- A band that stands out from the dark lower front panel of a machine. It shows the truck driver where the forks go in.
- It lies flat on the panel, which is 924 mm wide. Heights count from the floor, x from the panel's middle.
- Two fork pockets open behind it, 106 × 56 mm inside, centred at x = ±283 mm, height 560 mm. Their openings must stay free.
- A tape outlet in the panel ends at height 521 mm and must not be covered.
- The panel has four 3.4 mm holes at x = ±135 and ±405 mm, height 560 mm. Its back can be reached with a spanner once the panel is off the machine; four screws from the front hold it.
- No fastener may show from the front.
- Load: scrapes from forks; it must be replaceable.
- 200 a year.

Forks will scrape this piece, so it is a separate flat strip that can be changed while the panel is kept. The nuts are behind the panel, so to change the strip, pull the mains plug and take the panel off first. An earth lead is bolted to the panel's back: undo it, and put it back on before the plug goes in. It is laser-cut from 1.5 mm DC01 and painted white, to stand out from the dark panel.

It runs the panel's full 924 mm and is 70 mm high, from 526 to 596 mm. That keeps it 5 mm above the tape outlet and leaves a frame of 6 mm below and 8 mm above each fork window. The windows are 106 × 56 mm, equal to the inside of the pockets, so no edge narrows the way in.

Screws from the front would show. Four M3 self-clinching studs with flush heads are pressed in from the front instead, and they take nuts behind the panel. They go in before painting, with their threads capped, so that the paint covers their heads. Such studs need holes of 3.0 to 3.08 mm, and a hole of 2.98 mm would be 0.02 mm too small. The holes are therefore 3.0 mm, +0.08/0; they need no reaming. The panel's 3.4 mm holes leave each stud 0.2 mm of room all round, enough for two laser-cut pieces to meet.

The model, in CadQuery:

```python
"""Cross strip."""

import cadquery as cq


def row(count, pitch, middle=0):
    return [middle + pitch * (k - (count - 1) / 2) for k in range(count)]


def grid(us, vs):
    return [(u, v) for u in us for v in vs]


def both(half, middle=0):
    return (middle - half, middle + half)


STUD_HOLE = {3: 3, 4: 4}  # for self-clinching studs, +0.08/0
SKIN = 1.5
PANEL_HALF = 462
STRIP_Z = (526, 596)
STRIP_STUDS = grid(row(4, 270), (560,))
TUBE_WALL = 2
FORK_X, FORK_Z, FORK_W, FORK_H = both(283), 560, 110, 60


def fork_windows():
    return (
        cq.Workplane("XZ")
        .pushPoints(grid(FORK_X, (FORK_Z,)))
        .rect(FORK_W - 2 * TUBE_WALL, FORK_H - 2 * TUBE_WALL)
        .extrude(SKIN)
        .edges("|Y")
        .fillet(2)
    )


def make_cross_strip():
    strip = (
        cq.Workplane("XZ")
        .center(0, sum(STRIP_Z) / 2)
        .rect(2 * PANEL_HALF, STRIP_Z[1] - STRIP_Z[0])
        .extrude(SKIN)
        .edges("|Y")
        .fillet(2)
    )
    studs = cq.Workplane("XZ").pushPoints(STRIP_STUDS).circle(STUD_HOLE[3] / 2).extrude(SKIN)
    return strip.cut(fork_windows()).cut(studs)


result = make_cross_strip()
```
